This axle carries one front wheel of a pipe crawler and takes its drive from a gear inside the hull. All stations are in mm outward from the gear's inner face.

- Gear: bore 12, hub from 0 to 12.8, with a 4 mm keyway.
- Two 6002 bearings (15 × 32 × 9): 12.8 to 21.8 and 30.8 to 39.8.
- Two rubber lip seals (15 × 26 × 7): between 41 and 55.3.
- Wheel hub: bore 12, from 56.5 to 79.5, with a 4 mm keyway.
- Tyre's middle: 73.5.

Worst cases are the crawler's whole weight, 220 N, on this wheel, upward or sideways at its 100 mm radius, and the side's full peak torque of 15 N m through it. Gear and hub must both be clamped endways and come off for service. Outside the seals there is wet grit.

The seals decide the material. Their lips need a hard, smooth track that doesn't rust, so the axle is turned from 420 stainless, induction hardened at the journals and seal tracks, and ground.

The worst bending comes from 220 N sideways at the tread: 220 × 0.1 = 22 N m, or 130 MPa in the 12 mm hub seat. Torque gives 16 × 15,000/(π × 12³) = 44 MPa in the 12 mm ends, before the keyways' notch effect.

A collar 19 mm across and 9 mm wide fills the gap between the bearings, so each inner ring has a shoulder. The journals are 15.005 mm, for a tight ring. Both ends step down to 11.98 mm for gear and hub. Key seats are 2.5 deep: 20 long at the hub, but only 10 at the gear, whose seat is short.

The step up to the seal track can't lead the seals on by itself. Its 0.5 mm chamfer starts at 14 mm and 45 degrees, while a seal's lip needs a slope of 15 to 30 degrees from about 13 mm, or it can fold or be cut. A cone down to 13 mm on the axle would halve the 1 mm shoulder that the hub is clamped against. So the axle goes through the seals with a smooth steel fitting sleeve on its hub seat, put on after the bearings and drawn off before the hub's key goes in. The sleeve is 12 mm in the bore, and outside it rises at 20 degrees from 13 to 15.6 mm. Its mouth is opened to 15.1 mm and laps 1 mm over the journal, so the lips never touch the chamfer. The sleeve is needed again each time the axle goes back through its seals.

The axle is 78.5 mm long and stops 0.5 mm short of the gear's and the hub's end faces. An M5 thread in each end can then clamp them through a washer.

The part in CadQuery (millimetres):

```python
"""Front axle. Its origin is in its inner end face, 0.5 outward of the gear's inner face, and z runs outward.
The stations below count from the robot's middle, so they are 45.5 more than the brief's."""

import math
import cadquery as cq

PITCH = {2: 0.4, 3: 0.5, 4: 0.7, 5: 0.8, 6: 1, 8: 1.25}
DRILL_POINT = 140
LEAD_IN = 0.5
BEARING_FIT = 0.005
KEY_W = 4
KEY_SEAT = 2.5
HUB_SEAT_X = 102
AXLE_D, SEAT_D, AXLE_COLLAR_D, AXLE_END_X, FRONT_AXLE_X = 15, 12, 19, 124.5, 46
AXLE_BEARING = (15, 32, 9)  # 6002
BEARING_X = (58.3, 76.3)
LONG_KEY, SHORT_KEY, FRONT_KEY_X, HUB_KEY_X = 20, 10, 52, 113


def pilot(size, depth):
    """Diameter and depth of the drill that goes ahead of a tap."""
    return round(size - PITCH[size], 2), depth + 1.6 * PITCH[size]


def tapped(size, depth):
    """Cutter for a tapped hole that runs down from the origin."""
    core, deep = pilot(size, depth)
    tip = deep + core / 2 / math.tan(math.radians(DRILL_POINT / 2))
    return (
        cq.Workplane("XZ")
        .polyline([(0, 0), (size / 2, 0), (size / 2, -depth), (core / 2, -depth), (core / 2, -deep), (0, -tip)])
        .close()
        .revolve(360, (0, 0, 0), (0, 1, 0))
    )


def cylinder(d, bottom, top, chamfer):
    """Round piece between two stations, chamfered at both ends."""
    return (
        cq.Workplane("XY", origin=(0, 0, bottom - start))
        .circle(d / 2)
        .extrude(top - bottom)
        .faces("<Z or >Z")
        .edges()
        .chamfer(chamfer)
    )


def key_seat(station):
    return cq.Plane(origin=(SEAT_D / 2 - KEY_SEAT, 0, station), xDir=(0, 0, 1), normal=(1, 0, 0))


start = FRONT_AXLE_X
collar, journal = BEARING_X[0] + AXLE_BEARING[2], AXLE_D + BEARING_FIT

shaft = (
    cylinder(SEAT_D - 0.02, start, AXLE_END_X, LEAD_IN)
    .union(cylinder(journal, BEARING_X[0] + 0.3, HUB_SEAT_X, LEAD_IN))  # a tapered fitting sleeve leads the seals over the step at HUB_SEAT_X
    .union(cylinder(AXLE_COLLAR_D, collar, BEARING_X[1], 0.3))
)

for middle, length in [(FRONT_KEY_X, SHORT_KEY), (HUB_KEY_X, LONG_KEY)]:
    shaft = shaft.cut(cq.Workplane(key_seat(middle - start)).slot2D(length, KEY_W).extrude(KEY_SEAT))

tap = tapped(5, 12)
shaft = shaft.cut(tap.mirror("XY")).cut(tap.translate((0, 0, AXLE_END_X - start)))

result = shaft
```
